This screw sets the closing force of a gas valve from outside while the valve is under pressure. It sits in the valve's fixed pole and goes in from below.

Datum: the plane where the closing spring bears on it, z up. The pole has a reamed 7 mm bore from -8.1 to +7.9, then an M5 thread from 8.9 to 20.9. Above that only a 2.5 mm hole leads to the outside, for the key. A 4.5 x 1.5 O-ring must seal in the reamed bore.

The spring is 6 mm outside and 4 inside, with a rate of 14 N/mm, and must be kept central. It presses with 4.2 N shut and about 20 N open. Gas pressure is 5 bar, 10 at proof. Dry gases; no rust. Make 3,000 a year.

The 2.5 mm hole decides the drive: a 2 mm hexagon key is 2.3 across its corners and just passes. The top end therefore has a broached 2 mm socket, 2.5 deep.

Turned from 316 bar, the piece is a small piston with a threaded stem. The piston is 6.9 mm in diameter and 6 long. Its groove, 4.7 in diameter and 2 wide, squeezes the O-ring by 23% in the 7 mm bore. At 10 bar the gas pushes it up with 38 N, which is little for 8 mm of engaged M5 thread.

A 3.8 mm peg, 2 long, centres the spring. The stem brings the length above the spring to 17 mm, and a relief between thread and piston lets the thread be cut cleanly.

The piston can rise another 1.9 mm. One turn moves it 0.8 mm and changes the force by 11 N, so the final setting is a matter of degrees.

CAD program (FreeCAD, mm):

```python
"""Adjuster. The closing spring bears on z = 0."""

import math

import FreeCAD as App
import Part
from FreeCAD import Vector

POINT = 140  # drill point
EDGE = 0.3
GROOVE_W = 2
M5_RELIEF_D, M5_RELIEF_L = 3.8, 1.5
ADJUSTER_MOUTH = 8
ADJUSTER_D, ADJUSTER_L, PISTON_L, PISTON_GROOVE_D, PEG_D, PEG_L = 6.9, 17, 6, 4.7, 3.8, 2
SOCKET_HEX, SOCKET_PLAY, SOCKET_L, SOCKET_DRILL_L = 2, 0.04, 2.5, 4


def section(*points):
    """Half section of a round piece, as (diameter, z) points."""
    corners = [Vector(d / 2, 0, z) for d, z in points]
    return Part.Face(Part.makePolygon(corners + corners[:1]))


def turned(*points):
    return section(*points).revolve(Vector(0, 0, 0), Vector(0, 0, 1), 360)


def ring(outside, bore, length):
    return Part.makeCylinder(outside / 2, length).cut(Part.makeCylinder(bore / 2, length))


def point_length(d):
    return d / 2 / math.tan(math.radians(POINT / 2))


def drilled(d, depth):
    """What a drill takes out below z = 0."""
    return turned((0, 0), (d, 0), (d, -depth), (0, -depth - point_length(d)))


ADJUSTER_OUTSIDE = [(M5_RELIEF_D, ADJUSTER_L), (5, ADJUSTER_L - 0.6), (5, PISTON_L), (ADJUSTER_D - 2 * EDGE, PISTON_L),
                    (ADJUSTER_D, PISTON_L - EDGE), (ADJUSTER_D, 0)]
ADJUSTER_PEG = [(PEG_D - 1, -PEG_L), (PEG_D, 0.5 - PEG_L), (PEG_D, 0)]

adjuster = turned((0, ADJUSTER_L), *ADJUSTER_OUTSIDE, *ADJUSTER_PEG[::-1], (0, -PEG_L))
groove = ring(ADJUSTER_MOUTH, PISTON_GROOVE_D, GROOVE_W)
adjuster = adjuster.cut(groove.translated(Vector(0, 0, (PISTON_L - GROOVE_W) / 2)))
relief = ring(ADJUSTER_MOUTH, M5_RELIEF_D, M5_RELIEF_L)
adjuster = adjuster.cut(relief.translated(Vector(0, 0, PISTON_L)))
adjuster = adjuster.cut(drilled(SOCKET_HEX, SOCKET_DRILL_L).translated(Vector(0, 0, ADJUSTER_L)))

hex_radius = (SOCKET_HEX + SOCKET_PLAY) / 2 / math.cos(math.radians(30))
corners = [Vector(hex_radius * math.cos(math.radians(60 * i)), hex_radius * math.sin(math.radians(60 * i)), ADJUSTER_L)
           for i in range(6)]
socket = Part.Face(Part.makePolygon(corners + corners[:1])).extrude(Vector(0, 0, -SOCKET_L))
adjuster = adjuster.cut(socket)

result = adjuster.removeSplitter()
Part.show(result)
```
